- Middle gear of a toy car's rear drive: it takes the motor's speed down and passes it to the axle gear.
- Turns on a fixed 2 mm steel pin. Datum: the back of its larger wheel, z = 0.
- Motor pinion: acetal, 8 teeth, module 0.5, shifted +0.25, at 13.55 mm, from z = -0.8 to 4.2. Ratio wanted 5.75.
- Axle gear: acetal, 52 teeth, module 0.5, shifted -0.25, at 15.55 mm, from z = 4.7 to 7.7. Ratio wanted 5.2.
- The axle gear's hub, 6.4 mm across, runs back past z = 0.
- End stops: a boss 3.4 mm across at z = -0.4, and a flat wall at z = 8.0.
- Round room of 12.3 mm radius.
- Motor stall 4.7 mN m; about 1,370 rpm at this gear; greased.
- 200,000 a year.

The ratios fix 46 teeth on the wheel and 10 on the pinion, moulded as one piece so that no joint carries torque. Both mates are acetal, so this gear is nylon: unlike plastics wear less on each other.

At stall it carries 4.7 x 5.75 = 27 mN m. On the pinion's 2.5 mm pitch radius that is 10.8 N, and over 3 mm of face about 29 MPa at the tooth root (form factor 0.25). Ten teeth would be undercut, so the pinion is shifted +0.25 and the wheel -0.25 to suit its own mate. The wheel's tip radius of 11.9 mm then clears the axle gear's hub.

The wheel is 2.5 mm wide, with a ring 1 mm deep cored from its back to even out the section. A hub 7 mm across stands 0.2 mm proud and takes the thrust. It is wider than the 3.4 mm boss, so the gate can sit outside the rubbing face. The bore is 2.12 mm, and the gear keeps 0.2 mm of play at each end.

The model, in build123d:

```python
"""Drive step gear."""

import math
from build123d import *

DRAFT = 1.0
SLIGHT = 0.7
END_PLAY = 0.2
FINE = 0.5
SHIFT = 0.25
PIN_D = 2
STEP_TEETH = 46
STEP_PINION_TEETH = 10
WHEEL_W = 2.5
HUB_D = 7
HUB_H = 0.2
PIN_PLAY = 0.12
LAND = 7.8


def polar(r, degrees, about=(0, 0)):
    return about[0] + r * math.cos(math.radians(degrees)), about[1] + r * math.sin(math.radians(degrees))


CASE_RIM_Y = 23.2
STEP_WHEEL_Y = 15.2
CUT = Mode.SUBTRACT


def tan(degrees):
    return math.tan(math.radians(degrees))


def outline(corners, r=0.0, inset=0.0, on=Plane.XY, level=0.0):
    """Sketch through corners (u, v) or (u, v, radius), moved in by inset."""
    spots = [Vector(p[0], p[1]) for p in corners]
    hand = math.copysign(1, sum(a.cross(b).Z for a, b in zip(spots, spots[1:] + spots[:1])))
    ends = []
    for k, spot in enumerate(spots):
        into, out = (spot - spots[k - 1]).normalized(), (spots[(k + 1) % len(spots)] - spot).normalized()
        convex = math.copysign(1, into.cross(out).Z * hand)
        half = math.acos(into.dot(out)) / 2
        inward = (out - into).normalized()
        tip = spot + inward * (convex * inset / math.cos(half))
        radius = corners[k][2] if len(corners[k]) > 2 else r
        if radius:
            radius = max(radius - convex * inset, 0.3)
            ends.append([tip - into * radius * math.tan(half), tip + inward * radius * (1 / math.cos(half) - 1), tip + out * radius * math.tan(half)])
        else:
            ends.append([tip])
    edges = []
    for here, there in zip(ends, ends[1:] + ends[:1]):
        edges += [Edge.make_three_point_arc(*here)] if len(here) > 1 else []
        edges.append(Edge.make_line(here[-1], there[0]))
    return Face(Wire(edges)).transform_shape(on.offset(level).reverse_transform)


def pins(places, d, start, end, draft=DRAFT, on=Plane.XY, mode=Mode.ADD):
    """Round bosses or holes from one level to another, d across at the start and narrowing by the draft."""
    way, length = on.z_dir * math.copysign(1, end - start), abs(end - start)
    with Locations(*(Plane(on.from_local_coords((u, v, start)), x_dir=on.x_dir, z_dir=way) for u, v in places)):
        if draft:
            Cone(d / 2, d / 2 - length * tan(draft), length, align=(Align.CENTER, Align.CENTER, Align.MIN), mode=mode)
        else:
            Cylinder(d / 2, length, align=(Align.CENTER, Align.CENTER, Align.MIN), mode=mode)


def holes(places, d, start, end, on=Plane.XY, lead_in=0.0):
    """Straight cored holes, with a chamfer at the start."""
    pins(places, d, start, end, 0, on, CUT)
    if lead_in:
        pins(places, d + 2 * lead_in, start, start + math.copysign(lead_in, end - start), 45, on, CUT)


def turned(corners, r=0.0, mode=Mode.ADD):
    """Revolves an outline of (radius, z) about z."""
    revolve(outline(corners, r, on=Plane.XZ), Axis.Z, mode=mode)


def gear_outline(module, teeth, shift=0.0, level=0.0):
    """Involute teeth of 20 degrees with round roots, the first one on +x, thinned for backlash."""
    pitch, angle = module * teeth / 2, math.radians(20)
    base, tip, root = pitch * math.cos(angle), pitch + module * (1 + shift - 0.1 * (shift > 0)), pitch - module * (1.25 - shift)
    involute = lambda a: math.tan(a) - a
    half = lambda r: math.degrees((math.pi / 2 + 2 * shift * math.tan(angle) - 0.09) / teeth + involute(angle) - involute(math.acos(min(base / r, 1))))
    foot = max(base, root + 0.35 * module)
    flank = [foot, (foot + tip) / 2, tip]
    edges = []
    for k in range(teeth):
        at = lambda r, side, k=k: (*polar(r, 360 * k / teeth + side * half(r)), level)
        edges += [Edge.make_three_point_arc(*(at(r, -1) for r in flank)), Edge.make_line(at(tip, -1), at(tip, 1)), Edge.make_three_point_arc(*(at(r, 1) for r in flank[::-1]))]
        edges.append(Edge.make_three_point_arc(at(foot, 1), at(root, 0, k + 0.5), at(foot, -1, k + 1)))
    return Face(Wire(edges))


def step_gear(teeth, width, pinion_teeth, pinion_end, hub_d, bore):
    """A wheel and a pinion in one, with a hub that takes the end thrust."""
    extrude(gear_outline(FINE, teeth, -SHIFT), width)
    rim = FINE * teeth / 2 - 2.2
    turned([(HUB_D / 2, 0), (rim, 0), (rim - 0.2, 1), (HUB_D / 2 + 0.2, 1)], mode=CUT)
    extrude(gear_outline(FINE, pinion_teeth, SHIFT, width), pinion_end - width)
    pins([(0, 0)], hub_d, -HUB_H, 0, draft=0)
    if pinion_end + HUB_H > LAND:
        pins([(0, 0)], bore + 0.2, -HUB_H, pinion_end - LAND, SLIGHT, mode=CUT)
    holes([(0, 0)], bore, -HUB_H, pinion_end)


with BuildPart() as gear:
    step_gear(STEP_TEETH, WHEEL_W, STEP_PINION_TEETH, CASE_RIM_Y - END_PLAY - STEP_WHEEL_Y, HUB_D, PIN_D + PIN_PLAY)

result = gear.part
```
